- Carries a 96-well plate 145 mm along x through upright light beams. 1,500 a year.
- Datum: centre of the plate's underside; y rearward, z up; mm.
- Plate: 127.76 x 85.48; outer well centres at x ±49.5, y ±31.5.
- Two 6 mm pins at (±45, 45.74) locate its rear edge. A leaf spring, screwed on at x -46 and -38, y -42.5, z -6, presses the front at x 0.
- Rods: 6 mm, at z -3. Rear, y 60: two bushes, 8 x 10, centred 70 apart. Front, y -53.5: spacing may vary slightly.
- Belt clamp: seat at z = -3, M2.5 screws at (-46, 72.4) and (-15, 72.4).
- Stops: x -73.5 and 77.5, y 69.
- Flag pin: 2.5, at (-69, 46); marker pin: 3, at (70.5, 6.5).
- Below: glass at z -4, y ±37.5. Tunnel: y -62 to 77.
- Thumb: 30 N down on the plate's front edge.
- Wiped with 70% ethanol.

Plate, rods and pins must keep their places relative to each other, so one piece of 6061 plate is milled to hold them all. It is anodised because its front fork slides directly on a rod.

The nest is 128.4 mm long, giving the plate 0.64 mm of play, and its front wall is 86.2 mm from the pins. Lead-ins of 0.8 mm guide the plate in. A 117 x 74 mm window clears every well and leaves ledges under the skirt.

Most of the underside is cut back to z = -3, 1 mm above the glass. Only the front rail, the fork and two bush lugs keep the full 12 mm depth. The bush seats are reamed in line.

The fork's 6.1 mm slot is open to the front, so a small error in rod spacing cannot jam it. It takes 30 x 102.7 / 113.5 = 27.2 N of the thumb's load. At the root of its upper prong, 21 mm wide and 2.95 mm thick, that gives about 3 MPa.

CAD program (build123d, mm):

```python
"""Carrier."""

import math
from build123d import *

TIGHT = 0.02
PLATE_W = 85.48
PLATE_X, PLATE_Y, PLATE_Z = 70.5, -15, 86
CARRIER, CARRIER_T, LUG_Z = (-73.5, 77.5, -49, 75), 3, -9
NEST = (-64.2, 64.2, PLATE_W / 2 - 86.2, PLATE_W / 2 + 0.15)  # SBS nest; the spring holds the plate against two locating pins
LOCATOR_D = 6
LOCATORS = [(x, (PLATE_W + LOCATOR_D) / 2) for x in (-45, 45)]
NEST_RELIEF_D, LEAD_IN, LARGE_R, SMALL_R, CLAMP_THREAD = 6, 0.8, 4.5, 3, 4.3
WINDOW, FINGER_GAP, SPRING_GAP = (-58.5, 58.5, -37, 37), (-39, 39, -46.5, -36), (-14, 14, -46.5, -30)
FORK_W, FORK_Y, FORK_SLOT = 21, -58, 6.1
RAIL_Y, BUSH_X, BUSH_D, BUSH_L = -42.5, (2.5, 72.5), 8, 10
RELIEFS = [(-85, 89, RAIL_Y, 54), (-85, -2.5, 40, 87), (7.5, 67.5, 40, 87), (-85, 89, 66, 87)]  # underside
ROD_CHANNELS, ROD_CHANNEL_Z = [(-80, -2.5, 55.5, 64.5), (7.5, 67.5, 55.5, 64.5)], 1.3
SPRING_RELIEF = (-34, 14, -46.5, -30)
MARKER, MARKER_D = (70.5, 6.5), 3
FLAG = (-69, 46)
FLAG_D = 2.5
SPRING_Z = -6
SPRING_HOLES = (-46, -38)
ROD_Y = (-68.5, 45)
ROD_Z = 83
TEETH = 20
BELT_PITCH = 2
BELT_LAND = 0.25
PITCH_R = TEETH * BELT_PITCH / (2 * math.pi)
BELT_Y = 60
RUN_Y = BELT_Y - PITCH_R + BELT_LAND  # toothed side of the belt's front run
CLAMP_X = 40
CLAMP_FIXING = [(x, 3.5) for x in (-15.5, 15.5)]
CUT = Mode.SUBTRACT
UP = (Align.CENTER, Align.CENTER, Align.MIN)
OUTWARD = (-1, 1, -1, 1)
CORE = {2: 1.6, 2.5: 2.05, 3: 2.5}  # tap drills


def area(x0, x1, y0, y1, radius=0, mode=Mode.ADD):
    with Locations(((x0 + x1) / 2, (y0 + y1) / 2)):
        RectangleRounded(x1 - x0, y1 - y0, radius, mode=mode) if radius else Rectangle(x1 - x0, y1 - y0, mode=mode)


def slab(bounds, z0, z1, radius=0, taper=0, mode=Mode.ADD):
    """A rectangle extruded from z0 to z1."""
    with BuildSketch(Plane.XY.offset(z0), mode=Mode.PRIVATE) as outline:
        area(*bounds, radius)
    extrude(outline.sketch, amount=z1 - z0, taper=taper, mode=mode)


def rounds(d, z0, z1, at=((0, 0),), mode=Mode.ADD):
    with Locations(*[(x, y, z0) for x, y in at]):
        Cylinder(d / 2, z1 - z0, align=UP, mode=mode)


def holes(d, z0, z1, at=((0, 0),)):
    rounds(d, z0, z1, at, CUT)


def tapped(d, depth, at, into):
    """Blind threads from the points at, along into; the tap drill goes 1 deeper."""
    with Locations(*[Plane(p, z_dir=into).location for p in at]):
        holes(d, 0, depth)
        holes(CORE[d], 0, depth + 1)


NEST_CORNERS = [(x, y) for x in NEST[:2] for y in NEST[2:]]
CARRIER_PINS = [(FLAG_D, [FLAG]), (MARKER_D, [MARKER]), (LOCATOR_D, LOCATORS)]
CLAMP_THREADS = [(CLAMP_X + x - PLATE_X, RUN_Y + y - PLATE_Y) for x, y in CLAMP_FIXING]
REAR_ROD, ROD_LEVEL = ROD_Y[1] - PLATE_Y, ROD_Z - PLATE_Z
CARRIER_CORNERS = [(CARRIER[1], CARRIER[2], 1), (CARRIER[1], CARRIER[3], 1), (CARRIER[0], CARRIER[3], 1), (CARRIER[0], CARRIER[2], 1),
                   (-FORK_W / 2, CARRIER[2], LARGE_R), (-FORK_W / 2, FORK_Y, 1), (FORK_W / 2, FORK_Y, 1), (FORK_W / 2, CARRIER[2], LARGE_R)]

with BuildPart() as carrier:
    with BuildSketch(Plane.XY.offset(LUG_Z)) as outline:
        Polygon(*[(x, y) for x, y, _ in CARRIER_CORNERS], align=None)
        for x, y, radius in CARRIER_CORNERS:
            fillet(outline.vertices().sort_by_distance((x, y, 0))[0], radius)
    extrude(amount=CARRIER_T - LUG_Z)
    for bounds in RELIEFS:
        slab(bounds, LUG_Z, -CARRIER_T, LARGE_R, mode=CUT)
    for bounds in ROD_CHANNELS:
        slab(bounds, LUG_Z, ROD_CHANNEL_Z, SMALL_R, mode=CUT)
    slab(SPRING_RELIEF, LUG_Z, -CARRIER_T, SMALL_R, mode=CUT)
    slab(WINDOW, LUG_Z, CARRIER_T, LARGE_R, mode=CUT)
    slab(SPRING_GAP, LUG_Z, CARRIER_T, SMALL_R, mode=CUT)
    slab(NEST, 0, CARRIER_T, mode=CUT)
    slab([v + LEAD_IN * side for v, side in zip(NEST, OUTWARD)], CARRIER_T, CARRIER_T - LEAD_IN, taper=45, mode=CUT)
    holes(NEST_RELIEF_D, 0, CARRIER_T, NEST_CORNERS)
    slab(FINGER_GAP, 0, CARRIER_T, SMALL_R, mode=CUT)
    slab((-FORK_W, FORK_W, FORK_Y - 1, CARRIER[2] - 1), ROD_LEVEL - FORK_SLOT / 2, ROD_LEVEL + FORK_SLOT / 2, mode=CUT)
    holes(LOCATOR_D + 1, 0, CARRIER_T, LOCATORS)
    for d, at in CARRIER_PINS:
        holes(d - TIGHT, LUG_Z, CARRIER_T, at)
    tapped(2.5, CLAMP_THREAD, [(x, y, -CARRIER_T) for x, y in CLAMP_THREADS], (0, 0, 1))
    with Locations(Plane.YZ.location):
        holes(BUSH_D, BUSH_X[0] - BUSH_L, CARRIER[1], [(REAR_ROD, ROD_LEVEL)])
    with Locations(Plane.XZ.location):
        holes(2.5, -RAIL_Y, -CARRIER[2], [(x, SPRING_Z) for x in SPRING_HOLES])

result = carrier.part
```
